The belly of a toy quadcopter has a battery bay open below, and this part closes it. Take y aft from the rotors' middle and z up from the bay's lower rim. The bay is 27 mm wide inside and 29.4 mm outside, from y = -22.4 to a rear inner wall at 31.1. At that wall two ledges, 3.6 mm wide and 1 mm thick, stand at x = ±10.6 with their front edges at y = 29.9. An M2 insert sits at (-11.4, -19). A switch lever needs the corner beyond x = 3.6 and ahead of y = -16.3. The 13.5 g pack hangs 2 mm above the rim, pressed up by a 10 × 16 mm foam pad stuck to this part. A hard landing loads it with 40 times the pack's weight, 5.3 N. The pack needs air, the floor is 18 mm below, and owners must not lose the screw. Build 100,000 yearly.

One screw is enough if the rear edge hooks in. Two tongues reach over the ledges, and the door swings shut about its heel at y = 29.7. It is ABS, injection moulded; the mould's steel rises behind the heel to form the tongues, so no slide is needed.

The plate is only 1 mm thick, so two lengthwise ribs bear the pack. They are 1.1 mm wide and 4.2 mm deep in all. With 5.3 N in the middle of the 49 mm from the screw to the ledges they see 65 N·mm, or about 10 MPa without counting the plate. Cross ribs pass this on to the screw and the tongues. The lengthwise ribs stand 10.5 mm apart, which leaves room for the pad.

Twelve slots let air in, and the front corner is cut away for the switch. The 1.8 mm screw hole is smaller than the M2 thread: a necked screw is driven through once and then stays captive.

CAD program (CadQuery, mm):

```python
"""Battery door. Here z = 0 lies 17.5 mm above the bay's lower rim. It hooks over two ledges behind and swings shut; nothing of it lies behind its heel but the tongues"""

import cadquery as cq

TRAY_W, TRAY_IN_W = 29.6, 27
TRAY_FRONT = -22.4
BAY_REAR = 32.5
END_WALL = 1.4
BAY_BOTTOM = -17.5
LIP_X, LIP_W, LIP_L, LIP_T = 10.6, 3.6, 1.2, 1  # ledges for the door's tongues
DOOR_T, DOOR_RIB, DOOR_SKID, DOOR_SCREW = 1, (1.1, 1.4), -20.3, (-11.4, -19)
DOOR_HEEL = BAY_REAR - END_WALL - LIP_L - 0.2  # the door swings about this edge
DOOR_HOLE = 1.8
WELL_X = 3.6
BATTERY_PAD = (10, 16, 3)
CELL_STOPS = (-16.3, 22.1)  # the bay takes packs to 38 long

half, front, corner = TRAY_W / 2 - 0.1, TRAY_FRONT + 0.1, (WELL_X - 0.6, CELL_STOPS[0] + 0.3)
tongue_z, beams = BAY_BOTTOM + LIP_T + 0.1, (corner[1] + 1.2, DOOR_HEEL - 2.2)
plan = (
    cq.Sketch()
    .polygon([(-half, front), (corner[0], front), corner, (half, corner[1]), (half, DOOR_HEEL), (-half, DOOR_HEEL), (-half, front)])
    .vertices("<X and <Y")
    .fillet(2.4)
    .reset()
    .vertices(cq.selectors.BoxSelector((0, front - 1, -1), (half + 1, 0, 1)))
    .fillet(1)
    .reset()
)
door = cq.Workplane("XY", origin=(0, 0, BAY_BOTTOM)).placeSketch(plan).extrude(-DOOR_T, taper=10)
for x in (-LIP_X, LIP_X):
    tongue = (
        cq.Workplane("YZ", origin=(x, 0, 0))
        .polyline([(DOOR_HEEL + dy, z) for dy, z in [(0, BAY_BOTTOM), (0, tongue_z), (0.6, tongue_z), (1.2, tongue_z + 0.35), (1.2, tongue_z + 1.2), (-1.2, tongue_z + 1.2), (-1.3, BAY_BOTTOM)]])
        .close()
        .extrude(LIP_W / 2 - 0.2, both=True)
    )
    door = door.union(tongue)

# Guides inside the bay's walls; two ribs with skids under them bear the cell in a hard landing
width, height = DOOR_RIB
guide, rib = (TRAY_IN_W - width) / 2 - 0.15, BATTERY_PAD[0] / 2 + 0.8
door = door.union(
    cq.Workplane("XY", origin=(0, 0, BAY_BOTTOM))
    .pushPoints([(x, y) for x in (-guide, guide) for y in (-13.6, 18.5)])
    .box(width, 4, height, centered=(True, True, False))
)
for x in (-rib, rib):
    door = door.union(
        cq.Workplane("YZ", origin=(x, 0, 0))
        .polyline([(beams[0], DOOR_SKID), (beams[1], DOOR_SKID), (beams[1], BAY_BOTTOM), (CELL_STOPS[1] + 2, BAY_BOTTOM), (CELL_STOPS[1], BAY_BOTTOM + height), (beams[0], BAY_BOTTOM + height)])
        .close()
        .extrude(width / 2, both=True)
    )
for y, right in zip(beams, (rib + 0.7, guide - 1)):  # take their load to the screw and the tongues
    door = door.union(
        cq.Workplane("XZ", origin=(0, y, 0))
        .polyline([(1 - guide, DOOR_SKID), (right, DOOR_SKID), (right + 2, BAY_BOTTOM - DOOR_T), (-guide - 1, BAY_BOTTOM - DOOR_T)])
        .close()
        .extrude(0.7, both=True)
    )

# Vents, and the hole of the captive screw
bottom = cq.Workplane("XY", origin=(0, 0, BAY_BOTTOM))
door = (
    door
    .cut(bottom.center(0, 6).rarray(18.8, 10, 2, 4).slot2D(8, 3, 90).extrude(-DOOR_T))
    .cut(bottom.pushPoints([(x, y) for x in (-2.5, 2.5) for y in (-10, 16)]).slot2D(6, 3, 90).extrude(-DOOR_T))
    .cut(bottom.pushPoints([DOOR_SCREW]).circle(DOOR_HOLE / 2).extrude(-DOOR_T))
)

result = door
```
